Inside a toy quadcopter a pouch cell, 20 x 42.5 x 8.5 mm, must be kept off the circuit board and its leads, under a 2.5 mm foam pad; it is put in from below, nose first, tilted by 25 degrees. From the middle of the cell's underside, two 3.3 mm bosses for 1.4 mm self-tapping screws stand 13.7 mm to each side and 4.8 mm back, with tops 2.9 mm up. The door's 2 mm hinge pins lie 5.8 mm forward and 1.1 mm down in slots open at the top, and must stay there. A battery socket, 6.4 x 3.4 mm with a wider collar, faces down 24.9 mm back and 4.2 mm to the right, its collar 12.4 mm up and backed from above. Its two 1.5 mm leads run forward over the cell. Yearly need: 50,000.

One ABS moulding with 0.9 mm walls does all these jobs. The bay is 20.8 x 43.6 mm. Its roof lies 10.5 mm over the cell's underside: the cell, plus the pad squeezed by 0.5 mm, so the cell sits still and can swell into the foam. Toward the nose the roof climbs at 25 degrees to 16.5 mm, because the cell's front end swings up there as it goes in.

The lower rim passes 0.1 mm over the hinge pins and keeps them in their slots; it also stops the closed door. Caps fit over the two bosses and take the screws. Behind the bay a sleeve of 6.5 x 3.5 mm holds the socket by its collar, against the pull when the battery is unplugged. A notch in the rear wall lets the cell's leads out, and two forks on the roof with 2.8 mm slots pinch the pair of socket leads.

The part in CadQuery (millimetres):

```python
"""Battery box. It parts the cell from board and leads, keeps the door's pins down, stops the door and holds the battery's socket.
x points to the right, y to the nose and z up; the middle of the cell's underside lies at (0, -17.2, -9.9)."""

import math
import cadquery as cq

WALL, CAP_WALL = 0.9, 1.1  # of the box, and of the socket's holder
DRAFT = 0.7  # on bosses, posts and ribs
LEAD_IN = 0.35  # at the mouths of the forks' slots
BELLY = -13
BATTERY_LEAD = 1.5
CLEAR = 1.6
UPPER_BOSS = 3.3
SLIP = 0.2
DOOR_T = 2.2
HINGE_Z = -11
BAY_FLOOR = HINGE_Z + DOOR_T / 2
CELL, CELL_Y, CELL_TILT = (20, 42.5, 8.5), -17.2, 25  # 852040 with its protection board
BAY, BAY_TOP, RAMP_Y = (20.8, 43.6), 6.6, -11.5
PAD = (15, 15, 2.5)
PAD_SQUEEZE = 0.5
BAY_ROOF = BAY_FLOOR + CELL[2] + PAD[2] - PAD_SQUEEZE
BOX_SCREW = (13.7, -22)
LEAD_NOTCH = (-3.7, 7, 3.2)
LEAD_FORKS = (-26, -4)
A30 = (6.4, 3.4, 3, 1)
BATTERY_SOCKET_AT, HOLDER_BOTTOM, HOLDER_TOP = (4.2, -42.1), -1.2, 2.5  # behind the cell, facing the door
HOLDER = (A30[0] + 2 * CAP_WALL, A30[1] + 2 * CAP_WALL)
BOARD_Z = -7
BATTERY_PADS = [(-0.6, 7.8), (3.2, 7.8)]


def mirrored(half):
    """A closed outline from its right half."""
    return half + [(-x, y) for x, y in reversed(half)]


def pairs(points):
    return [(side * x, y) for x, y in points for side in (1, -1)]


def inset(points, by):
    """A clockwise outline moved inward, corner for corner."""
    moved = []
    for a, b, c in zip(points[-1:] + points, points, points[1:] + points[:1]):
        u = (cq.Vector(*b) - cq.Vector(*a)).normalized()
        v = (cq.Vector(*c) - cq.Vector(*b)).normalized()
        mitre = cq.Vector(u.y + v.y, -u.x - v.x) * (by / (1 + u.dot(v)))
        moved.append((b[0] + mitre.x, b[1] + mitre.y))
    return moved


def lean(length, angle=DRAFT):
    return length * math.tan(math.radians(angle))


def taper(d, start, end, angle=DRAFT):
    """A round boss, post or well that is d across at start and widens toward end."""
    foot = d / 2 + lean(abs(end - start), angle)
    return (
        cq.Workplane("XZ")
        .polyline([(0, start), (d / 2, start), (foot, end), (0, end)])
        .close()
        .revolve(360, (0, 0, 0), (0, 1, 0))
    )


def rib(width, length, start, end):
    """A rib that is width by length at start and widens toward end."""
    more = 2 * lean(abs(end - start))
    return (
        cq.Workplane("XY", origin=(0, 0, start))
        .rect(width, length)
        .workplane(offset=end - start)
        .rect(width + more, length + more)
        .loft(ruled=True)
    )


def fork(width, slot, top, floor, foot):
    """A rib across x with a slot for leads, whose mouth is flared."""
    gap = (
        cq.Workplane("XZ")
        .polyline(mirrored([(slot / 2 + LEAD_IN, top), (slot / 2 + 0.03, top - 2 * LEAD_IN), (slot / 2, floor)]))
        .close()
        .extrude(WALL, both=True)
    )
    return rib(width, WALL, top, foot).cut(gap)


def roof(y):
    """The height of the bay's roof at a place along it."""
    return min(BAY_ROOF + lean(max(y - RAMP_Y, 0), CELL_TILT), BAY_TOP)


def bay(wall=0.0):
    """The room for the cell; with a wall, the box round it."""
    crest = RAMP_Y + (BAY_TOP - BAY_ROOF) / lean(1, CELL_TILT)
    front, rear = CELL_Y + BAY[1], CELL_Y - BAY[1]
    outline = [(rear, BELLY), *[(y, roof(y)) for y in (rear, RAMP_Y, crest, front)], (front, BELLY)]
    profile = cq.Workplane("YZ").polyline(inset(outline, -wall)).close().extrude(BAY[0], both=True)
    block = rib(BAY[0] + 2 * wall, BAY[1] + 2 * wall, BAY_TOP + wall, BAY_FLOOR)
    return block.translate((0, CELL_Y, 0)).intersect(profile)


def bore(d, mouth, end, lead=0.3):
    """A straight bore from its mouth up to its end, with a lead-in."""
    return (
        cq.Workplane("XZ")
        .polyline([(0, mouth), (d / 2 + lead, mouth), (d / 2, mouth + lead), (d / 2, end), (0, end)])
        .close()
        .revolve(360, (0, 0, 0), (0, 1, 0))
    )


box = bay(WALL)

for x, y in pairs([BOX_SCREW]):  # caps that go over the shell's bosses
    box = (
        box.union(taper(UPPER_BOSS + SLIP + 2 * WALL, BOARD_Z + WALL, BAY_FLOOR).translate((x, y, 0)))
        .cut(bore(UPPER_BOSS + SLIP, BAY_FLOOR, BOARD_Z).translate((x, y, 0)))
        .cut(cq.Workplane("XY", origin=(x, y, 0)).circle(CLEAR / 2).extrude(BELLY))
    )

# under the holder the wall's draft runs the other way
box = box.union(
    rib(HOLDER[0], WALL, BAY_FLOOR, HOLDER_BOTTOM).translate(
        (BATTERY_SOCKET_AT[0], CELL_Y - BAY[1] / 2 - WALL + 0.2, 0)
    )
)
box = box.union(rib(*HOLDER, HOLDER_TOP, HOLDER_BOTTOM).translate((*BATTERY_SOCKET_AT, 0)))
box = box.cut(rib(A30[0] + 0.1, A30[1] + 0.1, HOLDER_BOTTOM, HOLDER_TOP).translate((*BATTERY_SOCKET_AT, 0)))

for y in LEAD_FORKS:
    floor = roof(y + WALL / 2) + WALL + 0.15
    prongs = fork(2 * (BATTERY_LEAD + WALL), 2 * BATTERY_LEAD - 0.2, floor + 2.4, floor, roof(y) - 1)
    box = box.union(prongs.translate((sum(x for x, _ in BATTERY_PADS) / 2, y, 0)))

box = box.cut(bay())
box = box.cut(
    rib(*LEAD_NOTCH[1:], BAY_ROOF + 2 * WALL, BAY_FLOOR).translate((LEAD_NOTCH[0], CELL_Y - BAY[1] / 2, 0))
)

result = box
```
